This part closes a motor pod from below and carries a spray nozzle's rod. Datum: the crossing of arm and motor axes; x outward, z up.

- Pod: 78 mm outside, open at z = 0, with a 75.8 mm rebate 2.2 mm deep.
- Arm socket: 31.5 mm round, along x on the inboard side. Lamp lens: 38 × 11 mm, outboard, centred on z = 0.
- Controller board: underside at z = 4.4, to be clamped at four holes on a 28.5 mm radius, at 45 degrees. Pilots for 2.9 mm screws lie above.
- Rod: 20 mm outside, 16 mm bore, hanging at x = −24, its top at z = −20.
- When the arm is folded, a neighbour's clip grips a 6.4 mm peg at x = −16, y = 29, z = −29.

The rod is 180 mm long and crop knocks it sideways. Splashes must stay out. 40,000 a year.

One moulding can close the pod, clamp the board and hold the rod. PA6-GF30 gives the stiffness, and all features draw up or down, so the tool simply opens and shuts. The notch for the arm socket is round, 31.8 mm across, but only up to z = 0. Carried on over the lip, the round would close in by 0.13 mm a side and catch on the tool. So the lip's gap there has straight sides, 32.2 mm apart, which clear the notch by 0.2 mm a side.

The bowl has 2.2 mm walls and a floor 19 mm below the datum. A thin lip rises 2 mm into the pod's rebate, so the seam is lapped. Four 10.4 mm towers reach z = 4.4 and press the board up. Their screws sit in 7 mm recesses from below.

The rod's socket is 26 mm deep with a 20.1 mm bore for glue. Three 1 mm lugs stop the rod clear of the rounded corner. A knock on the rod bends the floor, so 8 mm ribs run over the socket, and cross ribs join the towers.

The peg tapers to 6.4 mm where the clip grips and ends 7 mm below that level. It is cored to avoid a thick lump.

The part in FreeCAD (millimetres):

```python
"""Rod cover."""

from math import cos, hypot, radians, sin, tan
import FreeCAD as App
import Part
from FreeCAD import Vector

DRAFT = 1
BORE_DRAFT = 0.6
CORNER_R, RIB_R = 1, 0.8  # inside corners of mouldings: between walls, and at ribs and narrow ledges
BOND = 0.1
CLEAR_M3 = 3.4
BOARD_T = 1.6
CATCH_AT, CATCH_D, CATCH_L = (-16, 29), 6.4, 17  # the peg under a pod that the stowage clip takes
POD_D = 78
POD_WALL = 2.2
POD_BOTTOM = -19
POD_SOCKET_D = 31.5
POD_SCREW_R = 28.5
POD_SCREW_Z = 2
POD_LAP = 2
LENS_W, LENS_H = 38, 11
ESC_Z = 6
ROD_X = -24
ROD_D = 20
ROD_BORE = 16
ROD_SOCKET_L, ROD_STOP = 26, 1
FITTING_D = 25


def circle_of(radius, count, start=0):
    angles = [radians(start + 360 * k / count) for k in range(count)]
    return [(radius * cos(a), radius * sin(a)) for a in angles]


def prism(x0, x1, y0, y1, z0, z1, draft):
    """The rectangle from z0 to z1, narrowing toward z1 by the draft."""
    wires = []
    for z, by in ((z0, 0), (z1, abs(z1 - z0) * tan(radians(draft)))):
        a, b, c, d = x0 + by, x1 - by, y0 + by, y1 - by
        wires.append(Part.makePolygon([Vector(a, c, z), Vector(b, c, z), Vector(b, d, z), Vector(a, d, z), Vector(a, c, z)]))
    return Part.makeLoft(wires, True, True)


def boss(d, z0, z1, x, y, draft):
    """A round of diameter d at z0, narrowing toward z1 by the draft."""
    near = d / 2
    far = near - abs(z1 - z0) * tan(radians(draft))
    if z1 > z0:
        return Part.makeCone(near, far, z1 - z0, Vector(x, y, z0))
    return Part.makeCone(far, near, z0 - z1, Vector(x, y, z1))


def round_rim(shape, radius, z):
    """Fillets the circular edge of a round at height z."""
    return shape.makeFillet(radius, [e for e in shape.Edges if abs(e.CenterOfMass.z - z) < 0.001])


def round_root(shape, radius, d, x, y):
    """Fillets the edge where a round of diameter d leaves the pod's bottom."""
    edges = []
    for e in shape.Edges:
        c = e.CenterOfMass
        if abs(c.z - POD_BOTTOM) < 0.1 and hypot(c.x - x, c.y - y) < d / 2 + 0.1:
            edges.append(e)
    return shape.makeFillet(radius, edges)


POD_SCREWS = circle_of(POD_SCREW_R, 4, 45)
POD_BORE = POD_D - 2 * POD_WALL


def lens_window():
    r = (LENS_H + 0.2) / 2
    y = (LENS_W + 0.2) / 2 - r
    x = 25
    wire = Part.Wire([
        Part.LineSegment(Vector(x, -y, -r), Vector(x, y, -r)).toShape(),
        Part.Arc(Vector(x, y, -r), Vector(x, y + r, 0), Vector(x, y, r)).toShape(),
        Part.LineSegment(Vector(x, y, r), Vector(x, -y, r)).toShape(),
        Part.Arc(Vector(x, -y, r), Vector(x, -y - r, 0), Vector(x, -y, -r)).toShape(),
    ])
    return Part.Face(wire).extrude(Vector(20, 0, 0))


floor, tower = POD_BOTTOM + POD_WALL, ESC_Z - BOARD_T

# the shell, with its lip
shell = Part.makeCone((POD_D - 1.4) / 2, POD_D / 2, -POD_BOTTOM, Vector(0, 0, POD_BOTTOM))
shell = round_rim(shell, 2, POD_BOTTOM)
lip = Part.makeCone((POD_D - POD_WALL - 0.15) / 2, (POD_D - POD_WALL - 0.3) / 2, POD_LAP)
hollow = Part.makeCone((POD_BORE - 1.3) / 2, POD_BORE / 2, POD_LAP - floor, Vector(0, 0, floor))
hollow = round_rim(hollow, 1, floor)
part = shell.fuse(lip).cut(hollow)

part = part.cut(Part.makeCylinder((POD_SOCKET_D + 0.3) / 2, POD_D - 30, Vector(-POD_D, 0, 0), Vector(1, 0, 0)))
part = part.cut(lens_window())
w = LENS_W + 0.6
part = part.cut(Part.makeBox(20, w, POD_LAP, Vector(POD_BORE / 2 - 10, -w / 2, 0)))
w = POD_SOCKET_D + 0.7
part = part.cut(Part.makeBox(20, w, POD_LAP, Vector(-POD_BORE / 2 - 10, -w / 2, 0)))  # straight sides over the arm's notch, so that the lip draws up

part = part.fuse([boss(10.4, floor, tower, x, y, DRAFT) for x, y in POD_SCREWS]).removeSplitter()
reach = POD_SCREWS[0][0]
ribs = [prism(-32, reach, y - 1, y + 1, floor, floor + 8, DRAFT) for y in (-10, 0, 10)]  # ribs over the rod's socket
ribs += [prism(x - 1, x + 1, 4.5 - reach, reach - 4.5, floor, floor + 8, DRAFT) for x in (-reach, reach)]
part = part.fuse(ribs).removeSplitter()

# the feet of the bosses and ribs, and the upright corners between them
corners = []
for e in part.Edges:
    c = e.CenterOfMass
    foot = abs(c.z - floor) < 0.001 and e.Length < 60
    upright = abs(c.z - floor - 4) < 0.2 and c.x > -31
    if foot or upright:
        corners.append(e)
part = part.makeFillet(RIB_R, corners)

part = part.cut([boss(7, POD_BOTTOM, POD_SCREW_Z, x, y, DRAFT) for x, y in POD_SCREWS])
part = part.cut([Part.makeCylinder(CLEAR_M3 / 2, tower - POD_SCREW_Z, Vector(x, y, POD_SCREW_Z)) for x, y in POD_SCREWS])

part = part.fuse(boss(CATCH_D + 0.2, POD_BOTTOM + 0.5, POD_BOTTOM - CATCH_L, *CATCH_AT, BORE_DRAFT))
part = round_root(part, CORNER_R, CATCH_D + 0.2, *CATCH_AT)
part = part.cut(boss(2.8, floor, POD_BOTTOM - CATCH_L + 3, *CATCH_AT, BORE_DRAFT))

part = part.fuse(boss(FITTING_D, POD_BOTTOM + 0.5, POD_BOTTOM - ROD_SOCKET_L, ROD_X, 0, BORE_DRAFT))
part = round_root(part, CORNER_R, FITTING_D, ROD_X, 0)

# the rod's socket widens to a lead-in at its mouth
lead = 0.5
mouth = POD_BOTTOM - ROD_SOCKET_L
seat_r = (ROD_D + BOND) / 2
wide_r = seat_r + (ROD_SOCKET_L - lead) * tan(radians(BORE_DRAFT))
socket = Part.makeCone(wide_r, seat_r, ROD_SOCKET_L - lead, Vector(ROD_X, 0, mouth + lead))
socket = round_rim(socket, RIB_R, POD_BOTTOM)
part = part.cut(socket)
part = part.cut(Part.makeCone(wide_r + lead, wide_r, lead, Vector(ROD_X, 0, mouth)))

lug = Part.makeBox((ROD_D - ROD_BORE) / 2 + 2, 2, ROD_STOP + 1, Vector(ROD_BORE / 2 - 1, -1, POD_BOTTOM - ROD_STOP))
lugs = [lug.rotated(Vector(0, 0, 0), Vector(0, 0, 1), a).translated(Vector(ROD_X, 0, 0)) for a in (60, 180, 300)]  # they stop the rod short of the radius
part = part.fuse(lugs)

result = part
Part.show(result)
```
